- 12,000 a year: four in each two-pole, 90 V DC motor, two end to end on each pole.
- Job: together, the two magnets of a pole send about 4.7 mWb into the armature core.
- Core: 88 mm across, 128 mm long, turning with a 1 mm air gap. Its middle is the datum along the axis.
- Steel flux ring outside: bore 116 mm. A rib 2 mm wide, centred on the datum, narrows it to 112 mm; one magnet lies against each side of the rib. Beyond the rib, the bore goes on for at least 83 mm.
- A 3 mm pin stands in from the ring to 52 mm radius, 39 mm from the datum. The magnet's lower edge rests on it, 65° from the pole's middle.
- Between the poles, 40 to 60° stays free for the coils that the brushes are switching.
- Load: at the 9 A limit, 0.43 N·m/A × 9 A / 4 / 0.045 m = 22 N along the arc, either way.
- Condensate can form inside the motor.

Ferrite is enough here, because the ring and the air gap leave room for a thick magnet: 12.9 mm from 45 to 57.9 mm radius. A grade of about 0.4 T then gives 0.4 / (1 + 1 / 12.9) = 0.37 T in the gap. Over 44.5 × 2.27 × 128 mm that is 4.8 mWb a pole before leakage, to be tested. Ferrite doesn't rust, so condensate needs no coating.

The arc spans 130°. Its lower edge so meets the pin, its middle lies on the pole's, and 50° stays free between poles. At 76 mm long, the pair reaches 13 mm past each end of the core, and the overhang feeds extra flux into it.

The magnet is pressed, fired and ground on both arcs and both ends. Firing shrinks it too unevenly for a 1 mm air gap and the 0.1 mm left for glue. One section without holes suits the press. The long edges have 1.5 mm chamfers, since sharp ferrite chips. The outer end edges have 0.8 mm, which clears the corner at the rib's foot.

The model, in FreeCAD:

```python
"""Magnet, stood on its end at the rib: z = 0 lies 1 mm from the core's middle.

z is the motor's axis and x points to the pole's middle, so the lower edge, which rests on the pin, is upright here.
"""

import FreeCAD as App
import Part
from FreeCAD import Vector

RING_BORE = 116
MAGNET_D, MAGNET_BORE, MAGNET_L, MAGNET_ARC = RING_BORE - 0.2, 90, 76, 130

profile = Part.Face(Part.makePolygon([
    Vector(MAGNET_BORE / 2, 0, 0),
    Vector(MAGNET_BORE / 2, 0, MAGNET_L),
    Vector(MAGNET_D / 2, 0, MAGNET_L),
    Vector(MAGNET_D / 2, 0, 0),
    Vector(MAGNET_BORE / 2, 0, 0),
]))
profile.rotate(Vector(0, 0, 0), Vector(0, 0, 1), -MAGNET_ARC / 2)
magnet = profile.revolve(Vector(0, 0, 0), Vector(0, 0, 1), MAGNET_ARC)

# upright edges
magnet = magnet.makeChamfer(1.5, [e for e in magnet.Edges if e.BoundBox.ZLength > MAGNET_L / 2])

# outer arcs, top and bottom
magnet = magnet.makeChamfer(0.8, [
    e for e in magnet.Edges
    if isinstance(e.Curve, Part.Circle) and e.Curve.Radius > (MAGNET_BORE + MAGNET_D) / 4
])

result = magnet
Part.show(result)
```
